- A steel screw tip with a 5.4 mm flat strikes an aluminium wall at the end of each outward stroke of a small air cylinder. This part takes the blows for the wall.
- Datum: the wall's face, at the centre of a reamed blind hole, 4.00 mm across and 4.5 mm deep, with a 0.3 mm chamfer. The tip arrives square, on the same centre.
- Load: 256 N steady, blows up to 1 kN, 30 million landings.
- Room: a moving block comes within 3.8 mm of the wall, and an opening for the rod begins 6.2 mm from the centre.
- No tool can reach it through the wall, and it mustn't work loose.
- 1,500 pieces a year.

Aluminium would be hammered hollow by a hard tip, so the face is tool steel O1, turned soft, hardened and then ground.

The 8 mm head is wider than the tip and spreads the blow. Outside the hole's chamfer it bears on 34 mm², so 1 kN gives about 30 MPa on the aluminium. It is 1.5 mm thick, which leaves 2.3 mm to the moving block, and its edge stays 2.2 mm clear of the rod's opening.

The shank is 4.03 mm across, a 0.03 mm press fit, so nothing has to be tightened. It is 4 mm long in a 4.5 mm hole. That way the head seats on the wall before the shank reaches the bottom, and the blows go through the head. A 0.3 mm chamfer leads the shank in.

The part in build123d (millimetres):

```python
"""Anvil. z = 0 is the underside of its head."""

from build123d import *

EDGE_BREAK = 0.3
PIN_D = 4
ANVIL_D, ANVIL_HEAD, ANVIL_SHANK, ANVIL_PRESS = 8, 1.5, 4, 0.03


def rims(part, radius, position, axis=Axis.Z):
    """The circular edges of that radius at that place along an axis."""
    level = part.edges().filter_by(GeomType.CIRCLE).filter_by_position(axis, position - 0.001, position + 0.001)
    return level.filter_by(lambda edge: abs(edge.radius - radius) < 0.001)


with BuildPart() as anvil:
    with BuildSketch():
        Circle(ANVIL_D / 2)
    extrude(amount=ANVIL_HEAD)
    with BuildSketch():
        Circle((PIN_D + ANVIL_PRESS) / 2)
    extrude(amount=-ANVIL_SHANK)
    chamfer(rims(anvil, ANVIL_D / 2, ANVIL_HEAD) + rims(anvil, (PIN_D + ANVIL_PRESS) / 2, -ANVIL_SHANK), EDGE_BREAK)

result = anvil.part
```
